- Sliding blade that sweeps the first chamber of an oil-sealed vacuum pump. Two work opposite each other in one rotor: 1,200 a year.
- Rotor slot: 8 mm wide, from 13 mm to 50.96 mm off the shaft axis. The blade must sink in fully.
- Chamber: honed iron bore of 120 mm, centred 9 mm from the shaft axis, 125 mm long between ground iron walls.
- Motion: 18 mm out and back each turn, at 1,400 rpm.
- Three springs, 4.6 mm across, pass through the rotor from blade to blade, one at mid-length and one 40 mm to each side. They need 61 mm between their seats.
- Load: 1.2 bar across the part that stands out of the slot.
- Mineral oil with some water and furnace dust. Blade at 100 °C, iron at 75 °C.

The blade rubs on iron all its life, pressed outward by centrifugal force, so it should be light. I mill it from phenolic laminate, soaked in hot pump oil. At 50 g and 50 mm from the axis it presses with 0.05 × 0.05 × 147² = 54 N; steel would press almost six times as hard.

It is 37.5 mm high, which leaves 0.46 mm under it when it is flush with the slot's mouth, and 19.5 mm still in the slot at full stroke. There the gas bends it with 0.12 × 18² / 2 / (7.92² / 6) = 1.9 MPa.

The thickness of 7.92 mm gives 0.08 mm of play in the slot. The length is 124.75 mm, because warm laminate outgrows the iron by 125 × (80 × 22 − 55 × 10) × 10⁻⁶ = 0.15 mm, and 0.25 mm of play covers that.

The tip is a full round, since the blade meets the off-centre bore at a changing angle. The two feet are 45 mm apart, so 5 mm pockets, 8 mm deep, give the springs their 61 mm.

The part in FreeCAD (millimetres):

```python
"""First vane. The origin is at mid-length on its foot, not on the shaft axis; y points to the tip and z runs along the shaft."""

import FreeCAD as App
import Part
from FreeCAD import Vector

STAGE1 = 125
STAGE2 = 40
VANE_T = 7.92
VANE_H = 37.5
VANE_PLAY = {STAGE1: 0.25, STAGE2: 0.12}  # at 100 C the vanes gain 0.15 and 0.05 on the iron
POCKET_D = 5
POCKET = 8
SPRINGS1 = (-40, 0, 40)

length = STAGE1
springs = SPRINGS1

r = VANE_T / 2
height = length - VANE_PLAY[length]
z0 = -height / 2

sides = Part.makePolygon([
    Vector(-r, VANE_H - r, z0),
    Vector(-r, 0, z0),
    Vector(r, 0, z0),
    Vector(r, VANE_H - r, z0),
])
tip = Part.Arc(
    Vector(r, VANE_H - r, z0),
    Vector(0, VANE_H, z0),
    Vector(-r, VANE_H - r, z0),
).toShape()
profile = Part.Face(Part.Wire(sides.Edges + [tip]))
blade = profile.extrude(Vector(0, 0, height))

pockets = [
    Part.makeCylinder(POCKET_D / 2, POCKET, Vector(0, 0, z), Vector(0, 1, 0))
    for z in springs
]
blade = blade.cut(pockets)

result = blade
Part.show(result)
```
